- Job: close the front of an electric cylinder, hold the rod's guide and wiper, and carry the front end stop.
- Datum: the body's front face, on the rod axis; depths run inward.
- Body: recess 45 mm across and 12 mm deep, then a 40 mm bore, as extruded within 0.3 mm. A 45 x 1.75 retaining ring lies from 2 to 3.75 mm and keeps the cover in.
- Rod: 25 mm, sliding.
- Wiper: 25 x 31 x 4 mm.
- Bushing: 32.08 mm outside, 23 mm long, pressed in.
- Bumper: 36 mm across, 4 mm thick, with a 37 mm bead 1.1 mm wide at its seated end. Its free face must stand at 38 mm.
- Load: the piston can push forward on the bumper with 765 N, with a face 31.8 mm across.
- Dry, dusty air.
- 5,000 a year.

Everything is concentric with the rod, so this is a turned part, in 6061-T6, anodised. A flange 44.95 mm across and 8.2 mm long fills the recess between its floor and the retaining ring, and passes the 765 N to the ring. Behind it the nose is 39.5 mm across, which clears even a bore that is 0.3 mm small.

The bores grow toward the rear: 25.5, 31, 32 and 36 mm. One tool can reach them all from that end. The wiper drops against a 2.2 mm front lip, in a seat 4.2 mm long, and the bushing pressed in after it shuts it in. No separate wiper groove is needed.

The bumper sits 2 mm deep, and its bead snaps into a groove 37.2 mm across and 1.3 mm wide. That leaves 1.15 mm of wall, the thinnest place, but the bumper's thrust doesn't go through this wall. The piston's face presses inside the floor's 33 mm inner edge, so the bumper can sag 0.8 mm onto the bushing, which stands on the step between the 31 and 32 mm bores. Floor and step take the thrust between them.

The part in build123d (millimetres):

```python
"""Rod cover. Its front face is at z = 0, 3.8 mm inside the body's front face; +z runs inward."""

from build123d import *

LEAD_IN = 0.5  # chamfer on the flange, the nose and the mouth of the bushing's bore
EDGE = 0.3  # broken edge
RECESS_D, RECESS_DEPTH = 45, 12  # the body's recess
COVER_Y, COVER_END_Y, NOSE_D = 3.8, 36, 39.5
LIP_D, LIP_L = 25.5, 2.2
SEAL_D = 31
SEAL_ROOM = 4.2
BUSH_D = 32
BUMPER_D = 36
BUMPER_SEAT = 2
BEAD_GROOVE_D = 37.2
BEAD_GROOVE_W = 1.3
SPIGOT_PLAY = 0.05


def chamfered(corners):
    """The (diameter, z) points of an outline, with 45 degree chamfers at the corners that name one."""
    points = []
    for k, (d, z, *size) in enumerate(corners):
        if not size:
            points.append((d, z))
            continue
        for nd, nz, *_ in (corners[k - 1], corners[k + 1]):
            run = max(abs(nd - d) / 2, abs(nz - z))
            points.append((round(d + (nd - d) * size[0] / run, 3), round(z + (nz - z) * size[0] / run, 3)))
    return points


def sleeve(outside, inside=None):
    """Outer and inner outline of a turned piece, with their end chamfers worked out against each other."""
    inside = inside or [(0, outside[0][1]), (0, outside[-1][1])]
    return chamfered([inside[0][:2], *outside, inside[-1][:2]])[1:-1], chamfered([outside[0][:2], *inside, outside[-1][:2]])[1:-1]


def rod_cover_outline():
    length, flange, d = COVER_END_Y - COVER_Y, RECESS_DEPTH - COVER_Y, RECESS_D - SPIGOT_PLAY
    seat, recess = LIP_L + SEAL_ROOM, length - BUMPER_SEAT
    return sleeve(
        [(d, 0, EDGE), (d, flange, LEAD_IN), (NOSE_D, flange), (NOSE_D, length, LEAD_IN)],
        [(LIP_D, 0, EDGE), (LIP_D, LIP_L), (SEAL_D, LIP_L), (SEAL_D, seat), (BUSH_D, seat), (BUSH_D, recess, LEAD_IN), (BUMPER_D, recess), (BUMPER_D, length, EDGE)],
    )


COVER_BEAD_GROOVE = (BEAD_GROOVE_D, COVER_END_Y - COVER_Y - BUMPER_SEAT, COVER_END_Y - COVER_Y - BUMPER_SEAT + BEAD_GROOVE_W)


def half_section(outside, inside=()):
    with BuildSketch(Plane.XZ) as section:
        with BuildLine():
            Polyline([(d / 2, z) for d, z in [*outside, *reversed(inside)]], close=True)
        make_face()
    return section.sketch


def ring_section(bore, d, z0, z1):
    return half_section([(d, z0), (d, z1)], [(bore, z0), (bore, z1)])


with BuildPart() as cover:
    revolve(half_section(*rod_cover_outline()), Axis.Z)
    revolve(ring_section(0, *COVER_BEAD_GROOVE), Axis.Z, mode=Mode.SUBTRACT)

result = cover.part
```
